- Ties the moving end of a cable chain to the tray of a travelling carriage.
- Datums: the tray's top face and its end edge. The tray is 3 mm steel sheet. A steel bar, 30 mm wide and 20 mm deep, carries it from below, flush with that edge.
- Tray side: two M8 holes, 180 mm apart, 40 mm in from the edge.
- Chain side: the chain end's flat sole lies 37 mm above the tray. Its two M8 holes, also 180 mm apart, are 53 mm beyond the edge.
- The chain hinges another 97 mm out from those holes. Reckon with 100 N downward there, for chain, cables and jolts.
- The chain end is 283 mm wide; stay within that.
- Both screw rows must be reachable with a spanner from below.
- Weld spatter. Forty a year.

Two parallel seats at different heights make a Z. One strip of 3 mm S235, laser cut and folded twice, gives both without a weld.

The strip is 264 mm wide, which supports the chain's sole across nearly its whole width. The load acts 150 mm beyond the tray's edge, so the sheet bends there with 15 N m. Over 264 x 3 mm that is 15,000 / 396 = 38 MPa, well within S235.

The lower leg reaches 53 mm over the tray and puts its screws 40 mm in from the edge. The upright stands just outside the tray, and the upper leg reaches 75 mm past the edge, so lock nuts can be held from below it. The lower screws' centres are 40 - 30 = 10 mm from the bar's side; a 13 mm socket spanner, about 18 mm across, goes up past the bar onto their nuts.

All four holes are 9 mm for M8, which takes up the scatter of the folds. The piece is tumbled and painted.

The model, in OpenSCAD:

```openscad
/*
Chain bracket.

x runs from the carriage's middle: the tray's end edge is at -550, and the tray lies on its +x side.
y runs from the bracket's middle, z from the tray's underside: the tray's top face is at 3.
*/

$fn = 96;

SHEET_T = 3;  // sheets are bent to an inner radius of their thickness
BRACKET_LINE = [[-625, 38.5], [-570.5, 38.5], [-570.5, 4.5], [-497, 4.5]];
BRACKET_SCREW_X = [-603, -510];
BRACKET_SCREW_Y = [-90, 90];
CHAIN_ROOM = [250, 62];
M8_CLEAR = 9;
BRACKET_TOP = [BRACKET_LINE[0][1] + SHEET_T / 2, BRACKET_LINE[3][1] + SHEET_T / 2];

half = CHAIN_ROOM[0] / 2 + 7;
eps = 0.01;

function arc(centre, r, start, end, steps = $fn / 4) =
    [for (i = [0:steps])
        let (a = start + (end - start) * i / steps)
        centre + r * [cos(a), sin(a)]];

// The section of a sheet whose middle follows a line that steps down through two square bends.
module folded(line, thick = SHEET_T) {
    inner = thick;
    outer = 2 * thick;
    middle = 1.5 * thick;
    upper_bend = line[1] + [-middle, -middle];
    lower_bend = line[2] + [middle, middle];

    polygon(concat(
        [line[0] + [0, thick / 2]],
        arc(upper_bend, outer, 90, 0),
        arc(lower_bend, inner, 180, 270),
        [line[3] + [0, thick / 2], line[3] - [0, thick / 2]],
        arc(lower_bend, outer, 270, 180),
        arc(upper_bend, inner, 0, 90),
        [line[0] - [0, thick / 2]]
    ));
}

module bracket() {
    difference() {
        rotate([90, 0, 0])
            linear_extrude(height = 2 * half, center = true)
                folded(BRACKET_LINE);

        for (row = [0, 1], y = BRACKET_SCREW_Y)
            translate([BRACKET_SCREW_X[row], y, BRACKET_TOP[row] - SHEET_T - eps])
                cylinder(d = M8_CLEAR, h = SHEET_T + 2 * eps);
    }
}

bracket();
```
